- We need 30,000 a year of the floor that closes a 0.5 kg bench centrifuge and lets leaked liquid out.
- Heights z from the bench; x right, y back from the rotor axis; mm.
- Housing skirt: lower edge z 6, inside radius 77.7, with a flat back inside at y 74.4, 56.8 wide. Its four bosses for 2.9 mm screws end at (±50, ±29, 47).
- Rubber feet: 5 mm necks, 66 from the axis at front, back and both sides; shoulders at z 3.5.
- Lid lifter at (35.5, −63.6): a 2.4 mm pin, down to z 9.5. Its 4.8 mm spring stands at z 22 and presses with 3 N.
- Circuit board: underside z 23.4, front edge y −56, needs support at (27.8, −29). A screwdriver must reach its trimmer at (−11.5, −27.5).
- Up to 2 mL may drip in front of y −58.
- The motor above the middle takes 9.6 V × 0.35 A = 3.4 W.

Liquid arrives just in front of the circuit board, so a dam 4.5 mm high crosses the floor at y −57. The bay before it empties to the bench through two 16 × 4 mm slots.

The part is injection moulded in ABS, which suits the volume and stands water. Everything pulls straight, without slides. The floor is 2 mm thick, and its upturned edge fits inside the skirt with at least 0.2 mm to spare.

The housing's bosses end 41.5 mm above the floor. Four hollow posts reach up to them, so 13 mm screws do instead of very long ones. Each post is 10.4 mm across at the top round a 6.6 mm well, which leaves a 1.9 mm wall.

A fifth post carries the lifter's spring. Its 2.8 mm hole guides the pin and opens into a wider bore, so drips along the pin run out below. A cross of ribs ends 0.1 mm under the board.

Sixteen radial slots vent the motor; one is widened to 4 mm for the screwdriver.

The part in build123d (millimetres):

```python
"""Base."""

import math
from build123d import *

WALL = 2.2
DRAFT = 1
HINGE_Y = 72.5
LUG_R = 3.5
BACK_W = 60
BACK_Y = HINGE_Y + LUG_R
SCREW_HOLE = 3.3
RIB_T = 2
CASE_SCREWS, CASE_SCREW_Z = [(x, y) for x in (-50, 50) for y in (-29, 29)], 47
LIFTER_X = 35.5
LIFTER_Y = -63.6
LIFTER_HOLE = 2.8
WELL_D, WELL_BORE, WELL_Z = 6.4, 3.6, 22  # a hollow post of the base, which carries its spring and drains it
BASE_Z, BASE_T, BASE_R, BASE_TOP, BASE_BOSS_D, SINK_D = 3.5, 2, 77.1, 10, 10.4, 6.6
VENTS, VENT_R, VENT_L, VENT_W = 16, 26, 18, 2.5
DAM_Y, DAM_W, DRAINS, DRAIN = -57, 101, [(-18, -66), (18, -66)], (16, 4)  # the bay in front of the dam runs off to the bench
FOOT_R = 66
FEET = 4
STEM_D = 5
BOARD_Z = 23.4
BOARD_POST, BOARD_POST_W = (27.8, -29), 6  # a cross of ribs supports the board from below
TRIMMER, TRIMMER_HOLE = (-11.5, -27.5), 4  # the speed is set through the base


def tan(degrees):
    return math.tan(math.radians(degrees))


def turned(*points, blends=None):
    """A profile turned about z; blends gives the radius at some of its corners."""
    with BuildPart() as body:
        with BuildSketch(Plane.XZ) as profile:
            Polygon(*points, align=None)
            for corner, radius in (blends or {}).items():
                fillet(profile.vertices().sort_by_distance((*corner, 0))[0], radius)
        revolve(axis=Axis.Z)
    return body.part


def block(x, y, z, width, depth, height):
    """A drafted block that stands on z, or hangs from it if its height is negative."""
    with BuildPart() as body:
        with BuildSketch(Plane.XY.offset(z)):
            with Locations((x, y)):
                Rectangle(width, depth)
        extrude(amount=abs(height), dir=(0, 0, math.copysign(1, height)), taper=DRAFT)
    return body.part


def rod(d, z0, z1, draft=0.5):
    """A round boss or core pin, d across at z0 and wider toward z1."""
    return turned((0, z0), (d / 2, z0), (d / 2 + abs(z1 - z0) * tan(draft), z1), (0, z1))


def ribs(span, end, root):
    """A cross of ribs that grows from root; their ends make a shoulder."""
    with BuildPart() as cross:
        with PolarLocations(0, 2, 45, 180):
            add(block(0, 0, root, span + 2 * abs(root - end) * tan(DRAFT), RIB_T, end - root))
    return cross.part


def base_plan(radius):
    with BuildSketch() as plan:
        Circle(radius)
        with Locations((0, BACK_Y)):
            Rectangle(BACK_W - 4 + 2 * (radius - BASE_R), 30)
        split(bisect_by=Plane.XZ.offset(BASE_R - radius - BACK_Y + WALL))
    return plan.sketch


floor = BASE_Z + BASE_T
with BuildPart() as base:
    for mode, sections in ((Mode.ADD, ((BASE_Z, -BASE_T), (floor, 0), (BASE_TOP, 0.15))), (Mode.SUBTRACT, ((floor, -2.8), (floor + 1, -1.8), (BASE_TOP, -1.7)))):
        for z, grow in sections:
            with BuildSketch(Plane.XY.offset(z)):
                add(base_plan(BASE_R + grow))
        loft(ruled=True, mode=mode)
    with Locations(*CASE_SCREWS):
        add(rod(BASE_BOSS_D, CASE_SCREW_Z, floor, DRAFT))
        add([rod(SINK_D, CASE_SCREW_Z - WALL, BASE_Z, DRAFT), rod(SCREW_HOLE, CASE_SCREW_Z, BASE_Z, 0)], mode=Mode.SUBTRACT)
    with Locations(BOARD_POST):
        add(ribs(BOARD_POST_W, BOARD_Z - 0.1, floor))
    add(block(0, DAM_Y, floor, DAM_W, 1.4, BASE_TOP - floor))
    with Locations((LIFTER_X, LIFTER_Y)):
        add(rod(WELL_D, WELL_Z, floor, DRAFT))
        add([rod(WELL_BORE, WELL_Z - WALL, BASE_Z), rod(LIFTER_HOLE, WELL_Z, BASE_Z, 0), rod(LIFTER_HOLE, WELL_Z - 0.5, WELL_Z, 30)], mode=Mode.SUBTRACT)
    with BuildSketch(Plane.XY.offset(BASE_Z)):
        with Locations(*DRAINS):
            SlotOverall(*DRAIN)
        with PolarLocations(VENT_R, VENTS):
            SlotOverall(VENT_L, VENT_W)
        with PolarLocations(FOOT_R, FEET):
            Circle(STEM_D / 2)
        with Locations(TRIMMER):
            Circle(TRIMMER_HOLE / 2)
    extrude(amount=BASE_T, mode=Mode.SUBTRACT)

result = base.part
```
